- Job: one layer of the stator stack of a two-phase stepper motor. The stack is 34.5 mm long, carries the magnetic flux and is also the motor's outer wall.
- Datum: the shaft's axis.
- Rotor: 25.0 mm across, 50 teeth with tips 0.55 mm wide; air gap 0.07 mm.
- End shields: they centre the stack by its four corners, in a bore of 50.4 mm. The motor's frame is 42 mm square.
- Four M3 tie screws pass through on a 31 mm square.
- Winding: eight coils, each with sides 2.25 mm deep radially and 2.6 mm wide, over liners 1.2 mm thick. The winding needle enters from the bore.
- Flux alternates at up to 2,670 Hz.
- Detent torque should be low.
- 69 in each motor, 1.38 million a year.

At 2,670 Hz solid iron would overheat, so the stack is 69 sheets of 0.5 mm electrical steel M400-50A, coated with bonding varnish. At 1.38 million a year they come from a progressive die.

Eight poles stand 45° apart, which is 6.25 rotor pitches; that quarter pitch lets the two phases alternate. Each pole has six teeth at 6.9° instead of the rotor's 7.2°. In the fourth harmonic, the main source of detent torque, each tooth is then 4 x 50 x 0.3 = 60° behind the last, and six of them cancel.

Poles are 3.4 mm wide. The yoke is 2.4 mm at the flats, where half a pole's flux needs 1.7. Between neighbouring poles 1.75 mm stays open for the needle.

The outline is a 41.8 mm square with corners on a 50.39 mm circle. Stamping can't hold the gap over a whole stack, so the die leaves stock in the bore and on the corners, which is ground off after bonding. Tie holes are 3.3 mm.

The model, in CadQuery:

```python
"""Stator sheet."""

from math import cos, radians, sin, tan
import cadquery as cq

BOLT_SQUARE = 31.0  # NEMA 17
SHEET_T = 0.5
STATOR_AF, STATOR_D = 41.8, 50.39
POLES, POLE_TEETH, POLE_TOOTH_PITCH = 8, 6, 6.9
BORE_D, TOOTH_DEPTH, TOOTH_TIP, TOOTH_ROOT = 25.14, 0.6, 0.55, 0.9
YOKE_AF, POLE_W, SHOE_ROOT, SHOE_TIP, SHOE_W = 37.0, 3.4, 14.1, 13.5, 9.0
TIE_HOLE_D = 3.3


def polar(r, angle):
    return r * cos(radians(angle)), r * sin(radians(angle))


def turned(point, angle):
    (x, y), (c, s) = point, polar(1, angle)
    return x * c - y * s, x * s + y * c


def lean(length, angle):
    """How far a face with this draft moves aside over its length."""
    return length * tan(radians(angle))


def corners(x, y):
    return [(x, y), (-x, y), (-x, -y), (x, -y)]


TIES = corners(BOLT_SQUARE / 2, BOLT_SQUARE / 2)


def half_slot(inset=0.0):
    """Half a winding slot beside the pole on +x: shoe tip, shoe root, pole root, yoke corner."""
    rake = (SHOE_ROOT - SHOE_TIP) / (SHOE_W / 2 - POLE_W / 2)
    yoke, side = YOKE_AF / 2 - inset, POLE_W / 2 + inset
    return [(SHOE_TIP + inset, SHOE_W / 2), (SHOE_ROOT + inset * (1 - rake), side), (yoke, side), (yoke, lean(yoke, 180 / POLES))]


def slot(inset=0.0):
    half = half_slot(inset)
    return half + [turned((x, -y), 360 / POLES) for x, y in half[-2::-1]]


def tooth(angle, tip_r, root_r, tip, root):
    """The four corners of a tooth, in counter-clockwise order about the shaft's axis."""
    on = lambda r, y: turned(((r * r - y * y) ** 0.5, y), angle)
    return [on(root_r, -root / 2), on(tip_r, -tip / 2), on(tip_r, tip / 2), on(root_r, root / 2)]


def pole_face(angle, stock=0.0):
    """The toothed face of one pole, from shoe tip to shoe tip."""
    teeth = [tooth(angle + (k - (POLE_TEETH - 1) / 2) * POLE_TOOTH_PITCH, BORE_D / 2 - stock, BORE_D / 2 + TOOTH_DEPTH, TOOTH_TIP, TOOTH_ROOT) for k in range(POLE_TEETH)]
    return sum(teeth, [])[1:-1]


def stator_window():
    return [p for k in range(POLES) for p in pole_face(k * 360 / POLES) + [turned(q, k * 360 / POLES) for q in slot()]]


# insulated on both faces by its bonding varnish
sheet = (
    cq.Workplane("XY")
    .rect(STATOR_AF, STATOR_AF)
    .extrude(SHEET_T)
    .intersect(cq.Workplane("XY").circle(STATOR_D / 2).extrude(SHEET_T))
    .cut(cq.Workplane("XY").polyline(stator_window()).close().extrude(SHEET_T))
    .cut(cq.Workplane("XY").pushPoints(TIES).circle(TIE_HOLE_D / 2).extrude(SHEET_T))
)

result = sheet
```
